Design the piece that joins a rotary table's spindle to its faceplate, 1016 mm in diameter. The datum is the front face of the spindle's head, 320 mm across.

- Spindle: a centring nose 180 across and 8 high, twelve M16 threads on a 260 circle, first at 15 degrees, and a 16 mm dowel at radius 130, at 0 degrees.
- Faceplate: its back lies 55 in front of the datum, with a centring recess 220 across and 9 deep. Ten M20 threads on a 700 circle, first at 18 degrees; a 16 mm dowel 300 below centre.
- The faceplate's screws go in from behind, since its front belongs to the fixtures.
- The fixed housing begins 14 behind the datum. Its top lies 292 above the spindle's axis.
- The spindle's 120 mm bore, which is for hoses, must stay clear.
- It carries 5.5 kN m of torque and about 8 kN m of bending.
- It must be liftable by crane.

Yearly need: 12.

Two bolt circles, 260 and 700 mm, have to be joined stiffly, so this is a solid disc, 750 mm in diameter and 55 mm thick. It is flame-cut from 70 mm S355 plate and turned. A recess for the spindle's nose and an 8 mm pilot for the plate centre the two neighbours.

The screws enter from opposite sides. The M20 screws are too long for the gap to the housing, so each goes in at the top of its circle, 58 mm above the housing's top, as the table is turned. The M16 heads sink 17 mm into the front, where the faceplate covers them. The M20 heads sink 21 mm into the back, 1 mm below the surface, so nothing sweeps the gap to the housing. That leaves 34 mm under the M20 heads, and 8.5 mm of steel between their counterbores and the rim.

Friction carries the torque: twelve M16 at about 80 kN each, with 0.12 at a radius of 0.13 m, hold 15 kN m against 5.5. The dowel holes are reamed together with the neighbours to fix the angle. An M16 thread in the rim takes a lifting eye.

The part in build123d (millimetres):

```python
"""Table flange."""

from math import cos, radians, sin
from build123d import *

PLATE_BOLTS = (700, 10, 18)  # circle, count, first angle
FLANGE_D, FLANGE_T, FLANGE_PILOT, PILOT_H = 750, 55, 220, 8
NOSE_D = 180
SPINDLE_BORE = 120
HEAD_BOLTS, HEAD_DOWEL, PLATE_DOWEL = (260, 12, 15), (130, 0), (0, -300)
PLATE_BOLT_SEAT, HEAD_BOLT_SEAT = 21, 17
FIT = 0.04
G18, G14, G38, G12, G34 = 9.73, 13.16, 16.66, 20.96, 26.44  # ISO 228
PITCH = {3: 0.5, 4: 0.7, 5: 0.8, 6: 1, 8: 1.25, 10: 1.5, 12: 1.75, 16: 2, 20: 2.5, 24: 3, 30: 3.5, G18: 0.907, G14: 1.337, G38: 1.337, G12: 1.814, G34: 1.814}
CLEAR = {3: 3.6, 5: 5.5, 6: 6.6, 8: 9, 10: 11, 12: 13, 16: 17.5, 20: 22}
COUNTERBORE = {6: 11, 8: 15, 10: 18, 16: 26, 20: 33}
THREAD_L = {3: 7, 5: 11, 6: 13, 8: 17, 10: 20, 12: 24, 16: 28, 24: 38}  # usual depth of blind threads; from M12 on they take the shank of a DIN 580 eye
PX = (1, 0, 0)
NX = (-1, 0, 0)
PY = (0, 1, 0)
UP = (0, 0, 1)
DOWN = (0, 0, -1)
STANDING = (Align.CENTER, Align.CENTER, Align.MIN)
CUT = Mode.SUBTRACT


def place(origin, z_dir=UP, x_dir=None):
    return Location(Plane(origin=origin, x_dir=x_dir or (PY if abs(z_dir[0]) > 0.9 else PX), z_dir=z_dir))


def circle(d, count, first=0):
    return [(d / 2 * cos(radians(first + 360 * k / count)), d / 2 * sin(radians(first + 360 * k / count))) for k in range(count)]


def level(points, z):
    return [(a, b, z) for a, b in points]


def outline_on(plane, corners):
    """A polygon; a third number rounds that corner."""
    with BuildSketch(plane, mode=Mode.PRIVATE) as outline:
        Polygon(*[c[:2] for c in corners], align=None)
        for c in corners:
            if len(c) > 2:
                fillet(outline.vertices().sort_by_distance((*c[:2], 0))[0], c[2])
    return outline.sketch


def turned(*profile, mode=Mode.ADD):
    """Revolves (diameter, z) corners about z."""
    revolve(outline_on(Plane.XZ, [(d / 2, *rest) for d, *rest in profile]), Axis.Z, mode=mode)


def rod(points, along, d, length, mode=Mode.ADD):
    with Locations(*[place(p, along) for p in points]):
        Cylinder(d / 2, length, align=STANDING, mode=mode)


def drill(points, along, d, depth):
    rod(points, along, d, depth, CUT)


def tap(points, along, d, depth):
    """Blind threads, drilled two pitches deeper."""
    drill(points, along, d, depth)
    drill(points, along, round(d - PITCH[d], 1), depth + 2 * PITCH[d])


def counterbore(points, along, screw, depth, seat):
    drill(points, along, CLEAR[screw], depth)
    drill(points, along, COUNTERBORE[screw], seat)


DOWEL_D = 16
FLANGE_FIT = FLANGE_PILOT - FIT
FLANGE_SECTION = [(NOSE_D, 0), (FLANGE_D - 4, 0), (FLANGE_D, 2), (FLANGE_D, FLANGE_T), (FLANGE_FIT, FLANGE_T), (FLANGE_FIT, FLANGE_T + PILOT_H - 1), (FLANGE_FIT - 2, FLANGE_T + PILOT_H),
                  (SPINDLE_BORE, FLANGE_T + PILOT_H), (SPINDLE_BORE, PILOT_H + 1), (NOSE_D, PILOT_H + 1)]

with BuildPart() as piece:
    turned(*FLANGE_SECTION)
    counterbore(level(circle(*PLATE_BOLTS), 0), UP, 20, FLANGE_T, PLATE_BOLT_SEAT)
    counterbore(level(circle(*HEAD_BOLTS), FLANGE_T), DOWN, 16, FLANGE_T, HEAD_BOLT_SEAT)
    drill(level([HEAD_DOWEL, PLATE_DOWEL], 0), UP, DOWEL_D, FLANGE_T)  # reamed together with spindle and faceplate
    tap([(FLANGE_D / 2, 0, FLANGE_T / 2)], NX, 16, THREAD_L[16])  # lifting eye

result = piece.part
```
